A motion platform's middle frame rolls on castors over its base. Design the running surface for a front corner; we need 200 a year, half of them turned over for the other side.

Measure from the base's outer corner, u lengthwise inward and v crosswise inward. The side member covers v 0 to 80. The end member covers u 0 to 80 from there on. A short member covers v 200 to 280, from u 80 to 280. Between them is an open bay 120 wide. All tops are level, with slots for M8 nuts 20 and 60 from each member's edges.

The castor has twin wheels, 43 wide overall, trailing 12 behind its kingpin. The kingpin rests at (82, 142), moves ±75 in v, and reaches (171, 21) and (22, 280) at full yaw. It carries up to 310 kg. Hands can reach the edges. The room is dry.

The hard spot is the open bay, where the wheels have no member under them. Taking a strip 150 wide over the 120 span, 310 kg gives 3,040 x 120 / 4 / (150 x 4² / 6) = 228 MPa in a 4 mm plate. That leaves S235 nothing, so the plate is S355, laser cut.

It covers 280 x 280 from the corner. At full yaw the kingpin would stand right on that edge, at v = 280, so a tab 80 x 20 on the end member carries the surface on to v = 300.

Six Ø9 holes lie over the members' slots, near the plate's edges and away from the kingpin's path: three on the side member, one on the end member and two on the short one. Low button heads suit them. Corners are R3, and tumbling breaks the cut edges before powder coating.

The model, in FreeCAD:

```python
"""Front roller plate.

The origin is the middle of the 280 x 280 square, at half the plate's thickness. x and y run outward, so the brief's u is 140 - x and its v is 140 - y.
"""

import FreeCAD as App
import Part
from FreeCAD import Vector

CLEAR = {3: 3.4, 4: 4.5, 5: 5.5, 6: 6.6, 8: 9, 20: 20.5}
CELL = 40
PROFILE_W = 2 * CELL
ROLLER_PLATE, ROLLER_PLATE_T = 280, 4
ROLLER_EDGE = (ROLLER_PLATE - CELL) / 2
REAR_ROLLER_HOLES = [(-ROLLER_EDGE, ROLLER_EDGE), (ROLLER_EDGE, ROLLER_EDGE), (ROLLER_EDGE, CELL), (-CELL, -ROLLER_EDGE), (-ROLLER_EDGE, -ROLLER_EDGE)]
FRONT_ROLLER_HOLES = [*REAR_ROLLER_HOLES, (48 - ROLLER_EDGE, ROLLER_EDGE)]
ROLLER_PLATE_R = 3
ROLLER_TAB = 20  # lies on the end member and carries the castor's track further inboard at full yaw

ROLLER_HALF = ROLLER_PLATE / 2
ROLLER_OUTLINE = [(-ROLLER_HALF, -ROLLER_HALF), (ROLLER_HALF - PROFILE_W, -ROLLER_HALF), (ROLLER_HALF - PROFILE_W, -ROLLER_HALF - ROLLER_TAB),
                  (ROLLER_HALF, -ROLLER_HALF - ROLLER_TAB), (ROLLER_HALF, ROLLER_HALF), (-ROLLER_HALF, ROLLER_HALF)]
holes = FRONT_ROLLER_HOLES

bottom = -ROLLER_PLATE_T / 2
points = [Vector(x, y, bottom) for x, y in ROLLER_OUTLINE]
plate = Part.Face(Part.makePolygon(points + points[:1])).extrude(Vector(0, 0, ROLLER_PLATE_T))

# the upright edges are the only ones centred at half the thickness
corners = [e for e in plate.Edges if abs(e.CenterOfMass.z) < 1e-4]
plate = plate.makeFillet(ROLLER_PLATE_R, corners)

plate = plate.cut([Part.makeCylinder(CLEAR[8] / 2, ROLLER_PLATE_T + 2, Vector(x, y, bottom - 1)) for x, y in holes])

result = plate
Part.show(result)
```
